- Purpose: a slide that carries a loader's swivel and gripper, moved by hand along a channel and then clamped.
- Datum: the swivel's axis on its upper face; y along the channel, z up.
- Channel: two flanges 12 mm thick, 76 mm apart inside, each with a 10.4 mm slot centred at z = 17 mm. The web's underside is at z = 60 mm.
- Setting range 190 mm, by a Tr12 lead screw at x = 0, z = 31 mm. Its bronze nut is 18 mm in diameter and 20 mm long, with a flange on the +y side.
- Swivel below: four M8 threads, 15 mm deep, at x = ±28, y = ±20 mm.
- Load: 520 N of weight, with 76 N·m about x and 94 N·m about y.
- Room along y: 100 mm toward +y, but only 58 mm toward −y at that end of the range, where a valve block and the heads of the channel's own screws stand under the web.
- 12 a year.

Clamped, it has to be as good as one piece with the channel, so the flanges themselves grip it. The block is 75.9 mm wide: 0.1 mm of play lets it slide, and four M10 bolts pull the flanges shut on its sides.

The bolts stand 80 mm apart along the channel. The 76 N·m then loads each pair with about 0.95 kN up or down, which friction under tight M10 bolts holds. Their threads are 22 mm deep, because aluminium wants more than one diameter.

At 56 mm high it passes 4 mm under the web. The swivel's screws go down from the top in counterbores, so their heads clear the web too.

The nut is pressed into the +y end, and a 13 mm way lets the spindle run on through.

Plain 6061-T6 block, milled.

The part in OpenSCAD (millimetres):

```openscad
// Swivel carrier.

$fn = 96;
eps = 0.01;

LEAD_IN = 0.5;
RAM_Z = 1845;
BRACKET_W = 100;
BRACKET_FLANGE = 12;
CARRIER_PLAY = 0.1;
BRACKET_INSIDE = BRACKET_W - 2 * BRACKET_FLANGE;
BRACKET_SLOT_Z = -59;
OFFSET_SPINDLE_Z = 1800;
CARRIER_L = 110;
CARRIER_H = 56;
CARRIER_Z = 1769;
CARRIER_BOLT_Y = 40;
SPINDLE_D = 12;
NUT_D = 18;
NUT_L = 20;
THREAD_PITCH = 1.5; // M10
CLEARANCE = 9;      // M8
COUNTERBORE = 14;   // M8

CARRIER_W = BRACKET_INSIDE - CARRIER_PLAY;
SWIVEL_SCREWS = [56, 40];

// Each hole starts at z = 0 and goes down.
module drilled(d, depth) {
    translate([0, 0, -depth])
        cylinder(d = d, h = depth + eps);
}

module tapped(d, depth, pitch) {
    drilled(d, depth);
    // Drilling under the thread
    drilled(d - pitch, depth + 3 * pitch);
}

module clearance(depth, sink) {
    drilled(CLEARANCE, depth + eps);
    drilled(COUNTERBORE, sink);
}

module bored(d, depth) {
    drilled(d, depth);
    translate([0, 0, -LEAD_IN])
        cylinder(r1 = d / 2, r2 = d / 2 + LEAD_IN + eps, h = LEAD_IN + eps);
}

// The corners of a rectangle a by b
module grid(a, b) {
    for (i = [-1, 1], j = [-1, 1])
        translate([i * a / 2, j * b / 2, 0])
            children();
}

difference() {
    translate([-CARRIER_W / 2, -CARRIER_L / 2, 0])
        cube([CARRIER_W, CARRIER_L, CARRIER_H]);

    // nut
    translate([0, CARRIER_L / 2, OFFSET_SPINDLE_Z - CARRIER_Z])
        rotate([-90, 0, 0])
            bored(NUT_D, NUT_L + 1);

    // spindle
    translate([0, -CARRIER_L / 2, OFFSET_SPINDLE_Z - CARRIER_Z])
        rotate([90, 0, 0])
            drilled(SPINDLE_D + 1, CARRIER_L - NUT_L);

    // swivel
    translate([0, 0, CARRIER_H])
        grid(SWIVEL_SCREWS[0], SWIVEL_SCREWS[1])
            clearance(CARRIER_H, 9);

    // bracket bolts in both sides
    for (way = [-1, 1], y = [-CARRIER_BOLT_Y, CARRIER_BOLT_Y])
        translate([way * CARRIER_W / 2, y, RAM_Z + BRACKET_SLOT_Z - CARRIER_Z])
            rotate([0, way * 90, 0])
                tapped(10, 22, THREAD_PITCH);
}
```
